A router hangs on a carriage that slides on two vertical posts, and each post needs a guide bush. The posts are chromed steel, ground to 19.9 mm before plating and 135 mm long between stops. The carriage must travel at least 60 mm. It is 20 mm thick aluminium with a 25 mm reamed hole for the bush, and only its lower side is free for a larger diameter. The wall of the table's opening stands 23 mm from the post's axis.

The 80 N load hangs 115 mm to the side of the lifting nut, so the bushes take the couple. They must not jam at a friction of 0.25. Wood dust gets everywhere, and the owner should be able to oil the bush. Make 3,000 a year.

Jamming sets the length. The carriage sticks when friction exceeds length / (2 x 115), so 0.25 needs at least 58 mm. I take 70 mm, which holds to 0.30 and leaves 135 - 70 = 65 mm of travel.

Phosphor bronze runs well on chrome and can be oiled. The bush is turned from bar with a 20 mm bore. Its upper 20 mm is 25.06 mm across, for a press fit through the full carriage thickness. Below that it grows to 32 mm; the shoulder stops it in the press and gives the free 50 mm a 6 mm wall. At 16 mm radius it stays 7 mm from the opening.

A 3 mm oil hole enters one side at mid-length, 15 mm below the carriage. Both outer ends have 0.5 mm chamfers, the upper one to start the press.

CAD program (FreeCAD, mm):

```python
"""Bush."""

import FreeCAD as App
import Part
from FreeCAD import Vector

POST_D = 20
BUSH_SEAT, BUSH_D, BUSH_L, OIL_D, OIL_Z = 25, 32, 70, 3, 35
CARRIAGE_T = 20
PRESS = 0.06


def sleeve(seat, outer, length, bore):
    """Pressed into the carriage from below, up to its shoulder."""
    down = Vector(0, 0, -1)
    shank = Part.makeCylinder((seat + PRESS) / 2, CARRIAGE_T, Vector(0, 0, 0), down)
    barrel = Part.makeCylinder(
        outer / 2, length - CARRIAGE_T, Vector(0, 0, -CARRIAGE_T), down
    )
    body = shank.fuse(barrel).removeSplitter()
    end_edges = [e for e in body.Edges if round(e.CenterOfMass.z, 3) in (0, -length)]
    body = body.makeChamfer(0.5, end_edges)
    return body.cut(Part.makeCylinder(bore / 2, length, Vector(0, 0, 0), down))


oil_hole = Part.makeCylinder(
    OIL_D / 2, BUSH_D, Vector(0, 0, -OIL_Z), Vector(-1, 0, 0)
)

bush = sleeve(BUSH_SEAT, BUSH_D, BUSH_L, POST_D).cut(oil_hole)

result = bush
Part.show(result)
```
